This lever swings a robot hand's thumb, from −5° to 85°.

Datum at 0°: x on the swing axis, y outward, z up.

- Bush faces: x 30.75 and 47.25; pin 3 mm, 24 long.
- Crank pin: 3 mm, 16 long, at y −4.5, z 5.4. A yoke at x 35.3 to 41.3 pushes it with up to 96 N.
- Return spring: 11.6 mm, parallel to y at x 38.3, z 7.6, from y 0 outward; keep clear.
- Thumb root at (62.5, 23, −21), pointing along (0.84, 0.50, −0.21). Its 9.7 mm shank lies 3 to 11 mm behind. An M3 set screw locks it 7.2 mm behind, from side (−0.45, 0.86, 0.25).
- Two 3 mm tubes, 5 mm apart square to the set screw, leave the shank backward.
- Glove collar: 23.4 mm bore round the root; a 1.4 mm cable passes inside it, on the set screw's side.
- 10 N at the thumb's pad.
- Ten a year.

Three directions meet here: swing axis, crank and a skewed thumb. Milling would need many set-ups, so I print the lever in PA12 powder and ream only the pin holes. They are printed at 2.9 mm and reamed to 2.95 mm, so that 3 mm pins press in.

A fork straddles the yoke with 0.3 mm on each side. Its plates are 4 and 5.4 mm thick, so half of the crank pin's 96 N presses the thinner one with 48/(3 × 4) = 4 MPa. Their inner edges are cut back where the spring passes.

A solid arm, 11 mm thick, runs from the hub to the thumb's socket and takes the pad's load. The socket has 3.5 mm of wall and a 5.5 mm floor. Only a slot of 9.2 × 4.2 mm passes that floor, enough for both tubes. The set screw gets a threaded insert. A thin rim round the socket carries the glove's collar, with a 4 mm notch for the cable.

The part in build123d (millimetres):

```python
"""Thumb carrier, drawn at 0 degrees. Its swing axis lies at y 24, z -9; the brief counts y and z from that axis, and x is the same.
The arm is solid from hub to socket, and the tubes leave along its outer edge. The fork's inner edges are eased for the spring."""

import math
from collections import namedtuple
from build123d import *

LONG_FINGER, SHORT_FINGER = 98, 79
CUFF, FLANGE, PAD = 5, 3, 10  # clamped end of a chamber, its plug's collar, fingertip beyond the last cuff
THUMB_ROOT_R = 13.5
LAP_T = 0.9
SHANK_D, SHANK_L, SHANK_FLAT, SOCKET_R = 10, 8, 4.3, 8.5
NOTCH_AT = 3.8
TUBE_SLOT, SOCKET_PLAY = (9.2, 4.2), 0.5  # only the two tubes pass a socket's floor, which the shank doesn't reach
LONG, SHORT = ((n - 4 * CUFF - 2 * FLANGE - PAD) / 2 for n in (LONG_FINGER, SHORT_FINGER))
Finger = namedtuple("Finger", "root heading dip roll bend")
FINGERS = {
    "index": Finger((113.5, 39, 1), -13, 0, 0, LONG),
    "middle": Finger((114, 13.5, 3), -13, 0, 0, LONG),
    "ring": Finger((109.5, -10.5, 2), -13, 0, 0, LONG),
    "thumb": Finger((62.5, 47, -30), 31, 12, -75, LONG),
    "little": Finger((100.5, -33.5, 0), -14.5, 0, 0, SHORT),
}
PIN_PILOT = 2.9
LEAD_IN = 0.4
Drive = namedtuple("Drive", "bore stroke width thick holes seat spring_d wire coils free")
DRIVES = {"thumb": Drive(16, 10, 30, 17, 23, 23.5, 11.6, 0.9, 9, 44), "index": Drive(10, 8, 22, 12, 15, 18.8, 7.5, 0.6, 11, 33.5)}
THUMB_AXIS, THUMB_RANGE, INDEX_AXIS, INDEX_RANGE = (24, -9), (-5, 85), (97, 28), (0, 30)  # y, z of an axis along X; x, y of one along Z
THUMB_CRANK, INDEX_CRANK = (d.stroke / 2 / math.sin(math.radians(b - a) / 2) for d, (a, b) in zip(DRIVES.values(), (THUMB_RANGE, INDEX_RANGE)))  # the cylinders' ends are the stops
THUMB_HUB = (31, 47)
THUMB_FORK = (35, 41.6)
THUMB_ARM, THUMB_ARM_T = [(7, 31), (12, 31), (12, 37), (18, 47), (25, 52), (25, 58.5), (14, 58.5), (7, 49)], 11  # from the axis, along it
THUMB_CUP = 6
INDEX_LINE_Z = -4.5
YOKE_Z = (-9.5, 4.3)
ROD_X = 0.5
SPRING_ROOM = 1
SHORT_INSERT_L = 3


def frame(origin, z_dir, x_dir=None):
    return (Plane(origin, z_dir=z_dir) if x_dir is None else Plane(origin, x_dir, z_dir)).location


def polar(r, angle, z=0.0):
    return Vector(r * math.cos(math.radians(angle)), r * math.sin(math.radians(angle)), z)


def lifted(p, z):
    return Vector(*tuple(p)[:2], z)


def rod(d, a, b):
    a, b = Vector(a), Vector(b)
    return Solid.make_cylinder(d / 2, (b - a).length, Plane(a, z_dir=b - a))


def post(d, at, z0, z1):
    x, y = tuple(at)[:2]
    return rod(d, (x, y, z0), (x, y, z1))


def block(xs, ys, zs):
    return Solid.make_box(*(b - a for a, b in (xs, ys, zs)), Plane((xs[0], ys[0], zs[0])))


def prism(face, z0, z1):
    return Solid.extrude(Pos(0, 0, z0) * face, (0, 0, z1 - z0))


def slot(length, width):
    with BuildSketch() as outline:
        SlotOverall(length, width)
    return outline.face()


def spun(profile, arc=360):
    """The outline (r, z) turned about Z."""
    return Solid.revolve(Face(Wire.make_polygon([(r, 0, z) for r, z in profile])), arc, Axis.Z)


OVER = Rot(180, 0, 0)
FINGER_AT = {name: Pos(*f.root) * Rot(0, 0, f.heading) * Rot(0, f.dip, 0) * Rot(f.roll, 0, 0) * frame((0, 0, 0), (1, 0, 0), (0, 0, 1))
             for name, f in FINGERS.items()}


def hose(profile):
    """A round solid through the radii (r, s)."""
    return spun([(0, profile[0][1]), *profile, (0, profile[-1][1])])


SHANK_END = -FLANGE - SHANK_L
THUMB_PIVOT = frame((0, *THUMB_AXIS), (1, 0, 0), (0, 0, 1))
THUMB_LEAD = sum(THUMB_RANGE) / 2
THUMB_CRANK_AT = polar(THUMB_CRANK, THUMB_LEAD)
THUMB_LINE = frame((sum(THUMB_FORK) / 2, THUMB_AXIS[0], THUMB_AXIS[1] + THUMB_CRANK), (0, 1, 0), (0, 0, 1))
INDEX_LINE = frame((INDEX_AXIS[0] - INDEX_CRANK, INDEX_AXIS[1], INDEX_LINE_Z), (0, 1, 0), (-1, 0, 0))
LINES = {"thumb": THUMB_LINE, "index": INDEX_LINE}
SET_SCREW = Pos(SHANK_FLAT + 4, 0, SHANK_END + NOTCH_AT) * Rot(0, 90, 0)


def socket(floor=0):
    """The boss that takes a root plug; its floor tapers off behind it."""
    return hose([(SOCKET_R - floor / 3, SHANK_END - floor)] * bool(floor) + [(SOCKET_R, SHANK_END), (SOCKET_R, -FLANGE)])


def lead_in(d):
    """The chamfer of a hole whose mouth lies at the origin."""
    return Pos(0, 0, -LEAD_IN) * Solid.make_cone(d / 2, d / 2 + LEAD_IN, LEAD_IN)


def skin_seat(r, reach):
    """The rim of the thumb's carrier, on which the glove's collar sits; the lead passes through its notch."""
    rim = spun([(SOCKET_R - 1, -FLANGE - 2.4), (r, -FLANGE - 1.4), (r, reach), (r - 1.4, reach), (r - 1.4, -FLANGE), (SOCKET_R - 1, -FLANGE)])
    return rim - block((0, r + 1), (-2, 2), (-FLANGE - 3, reach + 1))


def socket_holes(behind):
    """behind: how far the way for the two tubes is cleared."""
    return [post(SHANK_D, (0, 0), SHANK_END - SOCKET_PLAY, 1), Rot(0, 0, 90) * prism(slot(*TUBE_SLOT), SHANK_END - behind, SHANK_END),
            SET_SCREW * post(3.4, (0, 0), -4.6, 0), SET_SCREW * post(4, (0, 0), -SHORT_INSERT_L, 1.2), Pos(0, 0, -FLANGE) * lead_in(SHANK_D)]


def spring_way(name):
    """The room that a return spring takes over the whole stroke."""
    d = DRIVES[name]
    return LINES[name] * post(d.spring_d + SPRING_ROOM, (ROD_X, 0), YOKE_Z[1] - d.stroke / 2 - SPRING_ROOM, d.seat)


at = FINGER_AT["thumb"]
down = (THUMB_PIVOT.inverse() * at).position
down = Vector(down.X, down.Y).normalized()
with BuildPart() as carrier:
    for z0, z1 in zip((THUMB_HUB[0], THUMB_FORK[1]), (THUMB_FORK[0], THUMB_HUB[1])):
        with BuildSketch(THUMB_PIVOT * Pos(0, 0, z0)):
            SlotArc(Edge.make_line(THUMB_CRANK_AT, (0, 0)), 7.4)
            SlotArc(Edge.make_line((0, 0), down * THUMB_ARM[0][0]), THUMB_ARM_T)
        extrude(amount=z1 - z0)
    with BuildSketch(THUMB_PIVOT * Plane((0, 0, 0), down, down.cross(Vector(0, 0, 1))).location):
        Polygon(*THUMB_ARM, align=None)
    extrude(amount=THUMB_ARM_T / 2, both=True)
    add(at * post(2 * THUMB_ROOT_R, (0, 0), -FLANGE, 2 * CUFF), mode=Mode.SUBTRACT)
    add(spring_way("thumb").rotate(Axis(THUMB_PIVOT), THUMB_RANGE[0]), mode=Mode.SUBTRACT)
    add([at * socket(THUMB_CUP), at * skin_seat(THUMB_ROOT_R - 2 * LAP_T, 3)])
    add([at * hole for hole in socket_holes(30)], mode=Mode.SUBTRACT)
    add([THUMB_PIVOT * post(PIN_PILOT, p, THUMB_HUB[0] - 1, THUMB_HUB[1] + 1) for p in ((0, 0), THUMB_CRANK_AT)], mode=Mode.SUBTRACT)
    add([THUMB_PIVOT * at * lead_in(PIN_PILOT) for at in (Pos(0, 0, THUMB_HUB[0]) * OVER, Pos(lifted(THUMB_CRANK_AT, THUMB_HUB[1])))], mode=Mode.SUBTRACT)

result = carrier.part
```
